Wine corks, 24 × 44 mm, are tipped into a round hopper and must slide by themselves into a narrower drum below; the piece between the two is needed 12 times a year. Taking the drum's axis and upper rim as datum, the drum is 254 mm outside with a 2 mm wall, the hopper's wall is 460 mm outside, also 2 mm, and starts no more than 90 mm above the rim, and a 60 mm upright tube meets the piece from below, 157 mm in front of the axis. It carries about 5 kg of corks, touches food packaging, is washed, and must let the operator empty the hopper through an opening closed by a 50 mm push-in plug.

Corks must not hang up, so the slope matters most. At 35° it is 0.70, against friction of roughly 0.5 for cork on steel, and the hopper's wall then starts 74 mm above the drum's rim.

The cone is spun from 2 mm 304 sheet. Spinning leaves no seam for corks to catch on and needs only a simple former, which suits twelve a year.

At the bottom a 6 mm bend turns the sheet level just where it ends, at a 250 mm eye, flush with the drum's inside. This edge stands on the drum's rim, which squares the cone for welding; across the rim's 2 mm the bend rises by only 0.2 mm. No level lip may reach into the drum: with a 230 mm eye one reaches in by 10 mm, and a cork that comes to rest along it has its middle about 121 mm from the axis, 6 mm short of the edge, and stays there. At 250 mm such a cork hangs 4 mm over the edge and drops in.

The 50 mm emptying hole is cut square to the slope, 160 mm from the axis and 35° round from the front tube. That leaves about 40 mm between plug and tube.

The part in FreeCAD (millimetres):

```python
"""Hopper cone."""

import math
import FreeCAD as App
import Part
from FreeCAD import Vector

HOPPER_D = 460
HOPPER_T = 2
CORK_NECK_D = 254
CONE_ANGLE, CONE_BEND, CONE_EYE = 35, 6, CORK_NECK_D - 2 * HOPPER_T  # the eye is flush with the drum's inside, so that no level lip is left for a cork to rest on
CONE_PLUG = (50, 160, -55)


def polar(r, angle, centre=(0, 0)):
    return centre[0] + r * math.cos(math.radians(angle)), centre[1] + r * math.sin(math.radians(angle))


def folded(path, t, radius):
    """The section of the folded sheet, in the XZ plane: its upper face follows the path, and the metal lies below."""
    top, corner, eye = [Vector(x, 0, z) for x, z in path]
    below = Vector(math.sin(math.radians(CONE_ANGLE)), 0, -math.cos(math.radians(CONE_ANGLE))) * t
    centre = (corner.x - radius * math.tan(math.radians(CONE_ANGLE / 2)), corner.z + radius)

    def bend(r):
        """Start, middle and end of the bend's arc, from the slope to the level."""
        points = [polar(r, angle, centre) for angle in (CONE_ANGLE - 90, CONE_ANGLE / 2 - 90, -90)]
        return [Vector(x, 0, z) for x, z in points]

    near, far = bend(radius), bend(radius + t)
    eye_below = eye - Vector(0, 0, t)
    edges = [
        Part.LineSegment(top, near[0]).toShape(),
        Part.Arc(*near).toShape(),
        Part.LineSegment(near[2], eye).toShape(),
        Part.LineSegment(eye, eye_below).toShape(),
        Part.LineSegment(eye_below, far[2]).toShape(),
        Part.Arc(far[2], far[1], far[0]).toShape(),
        Part.LineSegment(far[0], top + below).toShape(),
        Part.LineSegment(top + below, top).toShape(),
    ]
    return Part.Face(Part.Wire(edges))


CONE_SLOPE = math.tan(math.radians(CONE_ANGLE))
CONE_H = round((HOPPER_D - CORK_NECK_D) / 2 * CONE_SLOPE)
CONE_INSIDE = [(CORK_NECK_D / 2, 0), (CORK_NECK_D / 2 + CONE_H / CONE_SLOPE, CONE_H)]
CONE_NORMAL = Vector(*polar(CONE_SLOPE, CONE_PLUG[2]), -1).normalize()


def make_hopper_cone():
    """The corks slide down it into the drum. Z = 0 is the sheet's upper face at the eye, 2 above the drum's rim; the front is toward -Y."""
    section = folded([CONE_INSIDE[1], CONE_INSIDE[0], (CONE_EYE / 2, 0)], HOPPER_T, CONE_BEND)
    cone = section.revolve(Vector(0, 0, 0), Vector(0, 0, 1), 360)
    at = Vector(*polar(*CONE_PLUG[1:]), (CONE_PLUG[1] - CORK_NECK_D / 2) * CONE_SLOPE) + CONE_NORMAL * HOPPER_T
    return cone.cut(Part.makeCylinder(CONE_PLUG[0] / 2, 2 * HOPPER_T, at, CONE_NORMAL * -1))


result = make_hopper_cone()
Part.show(result)
```
